A robot's dust bin is open at the top, and above the dust lies a pleated filter. Your piece closes the bin, keeps the filter down and sends the clean air out sideways.

Datum: the centre of the bin's rim, z up. The mouth is 78.6 (x) by 82.6 (y), corners 8.3, narrowing 1° per side downward. The filter's soft rim, 3 wide, has its top at z = -9.5. Front and rear walls have slots 8.6 wide and 2 high at x = ±18, z = -3.9.

In the +x wall a notch, y = -16 to 24, is open from the rim down to z = -9.5. A foam gasket faces it at x = 40, with an opening 40 × 6 centred at y = 4, z = -6.4; the bin doesn't back its upper edge. A lid passes 0.5 above the rim.

The fan draws up to 8 kPa under you. Owners lift the bin by you and open you weekly, without tools. 50,000 a year.

With the bin's inlet blocked, 8 kPa on about 75 × 79 mm presses the cover in with 47 N. So its skirt stands on the filter's rim everywhere but at the outlet, and helps to seal it. The roof is 1.6 mm of ABS. As a plain plate it would see about 5 MPa and sag 1.2 mm; the finger wells stiffen it.

The skirt is 9.5 deep, tapers with the bin and leaves 0.1 mm per side. It opens toward +x over 40 mm. There a tongue reaches out over the notch, with a lip down to z = -3.4 that backs the gasket's upper edge and presses it by 1 mm.

Four nibs, 8 wide, catch about 0.6 in the slots: enough to lift the bin, and they still let go by hand. Their backs run from z = -3.7 up to -2.9, 38° off the pull, and ABS rubs on ABS at about 0.5, so a straight pull takes 2.1 times the force that spreads the bin's walls, roughly 4 N a nib. The bar to pull by has its middle at x = -16, so the two nibs at x = -18 take nearly all the pull and let go first, at about 18 N: well above the full bin's 2 N or so and the few newtons that its gaskets drag. Steeper backs, at 54°, would take 6.3 times the spreading force, or about 54 N at the bar. Fingertips would have to pinch the bar about as hard, which many owners can't. Nothing may stand above the rim, so the grip is sunk: two wells, 28 × 16 and 4.5 deep, leave a 6 mm bar between them to pinch.

The model, in CadQuery:

```python
"""Bin cover, drawn where it sits in the robot: the centre of the bin's rim is at (-7, 92, 75.5), z up."""

import cadquery as cq

WALL = 2
DRAFT = 1
CORNER = WALL / 2  # radius of the inside corners between moulded walls
BIN_X, BIN_Y, BIN_W, BIN_L = -7, 92, 78, 82  # 235 ml under the filter
BIN_LEDGE = 57
BIN_TOP = 75.5
FILTER_H = 9
FAN_AT = (65, 96)
SIDES = (1, -1)


def plate(w, h, at, r, z):
    """A rectangle with rounded corners, lying at z."""
    sketch = cq.Sketch().rect(w, h).vertices().fillet(r)
    return cq.Workplane("XY", origin=(at[0], at[1], z)).placeSketch(sketch)


def bin_outline(grow, z):
    return plate(BIN_W + 2 * grow, BIN_L + 2 * grow, (BIN_X, BIN_Y), 8 + grow, z)


COVER_NIBS = [BIN_X - 18, BIN_X + 18]

low = BIN_LEDGE + FILTER_H
ceiling = BIN_TOP - 1.6

cover = bin_outline(0.2, BIN_TOP).extrude(low - BIN_TOP, taper=DRAFT)
room = bin_outline(-1.6, low).extrude(ceiling - low, taper=DRAFT).faces(">Z").edges().fillet(CORNER)
cover = cover.cut(room)

outlet = (
    cq.Workplane("XY", origin=(BIN_X + 40, FAN_AT[1], low))
    .rect(20, 40)
    .extrude(ceiling - low, taper=DRAFT)
)
tongue = cq.Workplane("XY", origin=(BIN_X + 38, FAN_AT[1], BIN_TOP)).rect(6, 39.6).extrude(-1.6)
lip = (  # the duct's gasket bears here
    cq.Workplane("XY", origin=(BIN_X + BIN_W / 2 + 1.2, FAN_AT[1], ceiling))
    .rect(1.6, 39.6)
    .extrude(-1.8)
)
cover = cover.cut(outlet).union(tongue).union(lip)

for s in SIDES:
    nib = [(-0.5, 70.7), (0.2, 70.7), (0.85, 71.8), (0.22, 72.6), (0.22, BIN_TOP), (-0.5, BIN_TOP)]  # its back leans 38 degrees off the pull, to let go by hand
    for x in COVER_NIBS:
        cover = cover.union(
            cq.Workplane("YZ", origin=(x, 0, 0))
            .polyline([(BIN_Y + s * (BIN_L / 2 + u), z) for u, z in nib])
            .close()
            .extrude(4, both=True)
        )

grips = [(BIN_X - 16, BIN_Y + s * 11) for s in SIDES]
for at in grips:
    cover = cover.union(plate(31, 19, at, 6, ceiling).extrude(-4.5, taper=DRAFT))
for at in grips:
    cover = cover.cut(
        plate(28, 16, at, 4.5, BIN_TOP).extrude(-4.5, taper=DRAFT).faces("<Z").edges().fillet(CORNER)
    )

roots = [cq.selectors.NearestToPointSelector((x + 15.5, y, ceiling)) for x, y in grips]
cover = cover.edges(roots[0] + roots[1]).fillet(CORNER)

result = cover
```
